Design the mount for the worm that raises a crawler's camera head. It hangs from the ceiling of the dry body.

The datum is the worm's axis, at the face toward the motor. The ceiling is 24 mm above, with M4 threads at x = ±19.5, 20.5 and 60.5 mm in. It also has two reamed holes for 4 mm dowels, 5.5 mm deep: one at x = 20, 8.5 mm in, the other at x = -20, 51.5 mm in. The worm is 68 mm long, 23.2 mm across its thread, and carries a 10 x 26 x 8 angular contact bearing at each end. The front one must stand 0.5 mm proud, for a picked shim under the motor plate. That plate is held by M4 screws at x = ±21.5.

A toothed sector swings into the worm from above. Its centre is 34 mm up and 33.5 mm in, its radius 26 mm, and with its hub and sensor it fills x = ±13.

Someone leaning on the head puts 1.7 kN of thrust on the worm. Motors lie 15.8 mm below the axis, and leads pass at x = ±28. A brake resistor, 21 x 16 mm with one M3 screw, goes on the rear face and needs its heat led away. We build 150 a year.

The worm has to stay square under its sector while 1.7 kN pushes it along. One straight bore of 26.02 mm, 67.5 deep, therefore takes both bearings from the motor side, and they can't be out of line. The rear bearing rests on a floor 4 mm thick. The front one stands out by 0.5 mm, as the shim needs.

The block is milled from brass C360, which bores cleanly, holds its M3 and M4 threads well and leads the resistor's heat up to the ceiling. It measures 52 x 71.5 x 39 mm and clears motors and leads. A window of 29 x 51 mm goes through from top to bottom and lets the sector in.

Four M4 screws come up through the solid sides. They only clamp: two 4 mm dowels in the top face, set diagonally, fix the position and take the thrust. Each carries 850 N, or 68 MPa of shear.

The part in CadQuery (millimetres):

```python
"""Worm bracket. One bore seats both angular contact bearings, face to face between its floor and the motor plate; each bears 5 kN of thrust, and the worm
gives 1.7 at most. Two dowels set the worm square under
the sector and take its thrust into the shell. The origin is on the worm's axis, in the face toward the motor."""

from math import radians, tan
import cadquery as cq

SLIDE = 0.02  # one ring of each bearing slides, so that no press goes through its balls
LIFT_CEILING = 157
SHAFT_Z = 167
WORM_M = 1.6
WORM_D = 20
SECTOR_TEETH = 30
WORM_Z = SHAFT_Z - (WORM_D + WORM_M * SECTOR_TEETH) / 2
BRACKET_Y = 82.5
BRACKET_L = 71.5
BRACKET_W = 26
BRACKET_BOTTOM = 118
BRACKET_SCREWS = [(s * 19.5, y) for s in (1, -1) for y in (103, 143)]
BRACKET_DOWELS, WORM_SHIM = [(20, 91), (-20, 134)], 0.5
RESISTOR_AT = (-20, 148.5)
WORM_END = 68
WORM_JOURNAL = 8
LIFT_PLATE_SCREW_X = 21.5
PITCH = {3: 0.5, 4: 0.7}
SIDES = (1, -1)


def blind(plane, places, d, depth, core, deep):
    """Holes of diameter d into a face, each with the end of the drill that goes before the tap or reamer."""
    tool = (
        cq.Workplane("XZ")
        .polyline([
            (0, 0), (d / 2, 0), (d / 2, -depth), (core / 2, -depth), (core / 2, -deep),
            (0, -deep - core / 2 * tan(radians(20))),
        ])
        .close()
        .revolve(360, (0, 0), (0, 1))
        .val()
    )
    return plane.pushPoints(places).eachpoint(lambda at: tool.moved(at), True)


def tapped(plane, places, d, depth):
    """Tapped holes; d is the thread."""
    return blind(plane, places, d, depth, d - PITCH[d], depth + 1.5 * PITCH[d] + 0.1)


def reamed(plane, places, d, depth):
    return blind(plane, places, d, depth, d - 0.2, depth + 0.6)


BRACKET_Z, WORM_SEAT = (BRACKET_BOTTOM - WORM_Z, LIFT_CEILING - WORM_Z), WORM_END - WORM_SHIM
BRACKET_H = LIFT_CEILING - BRACKET_BOTTOM
WINDOW_Y = (WORM_JOURNAL - WORM_SHIM + 0.5, WORM_SEAT - WORM_JOURNAL - 0.5)

front = cq.Workplane("XZ")
back = cq.Workplane("ZX", origin=(0, BRACKET_L, 0))
top = cq.Workplane("XY", origin=(0, 0, BRACKET_Z[1]))
bottom = cq.Workplane("XY", origin=(0, 0, BRACKET_Z[0]))

bracket = (
    cq.Workplane("XY")
    .box(2 * BRACKET_W, BRACKET_L, BRACKET_H, centered=(True, False, False))
    .translate((0, 0, BRACKET_Z[0]))
)

# bearing bore, with its lead-in, and the passage through its floor
bracket = bracket.cut(front.circle((26 + SLIDE) / 2).extrude(-WORM_SEAT))
bracket = bracket.faces("<Y").edges("%CIRCLE").chamfer(0.5)
bracket = bracket.cut(back.circle(20 / 2).extrude(-(BRACKET_L - WORM_SEAT)))

# dowels
bracket = bracket.cut(reamed(top, [(x, y - BRACKET_Y) for x, y in BRACKET_DOWELS], 4, 5))
bracket = bracket.faces(">Z").edges("%CIRCLE").chamfer(0.3)

# window for the worm and the sector
window = (
    cq.Workplane("XY")
    .box(2 * 14.5, WINDOW_Y[1] - WINDOW_Y[0], BRACKET_H, centered=(True, False, False))
    .edges("|Z")
    .fillet(4.5)
    .translate((0, WINDOW_Y[0], BRACKET_Z[0]))
)
bracket = bracket.cut(window)

# threads for the resistor and the lift plate
bracket = bracket.cut(tapped(back, [(RESISTOR_AT[1] - WORM_Z, RESISTOR_AT[0])], 3, 5.8))
bracket = bracket.cut(tapped(front, [(s * LIFT_PLATE_SCREW_X, 0) for s in SIDES], 4, 9.5))

# screws, with sunk heads
screws = bottom.pushPoints([(x, y - BRACKET_Y) for x, y in BRACKET_SCREWS])
bracket = bracket.cut(screws.circle(7.5 / 2).extrude(5))
bracket = bracket.cut(screws.circle(4.5 / 2).extrude(BRACKET_H))

result = bracket
```
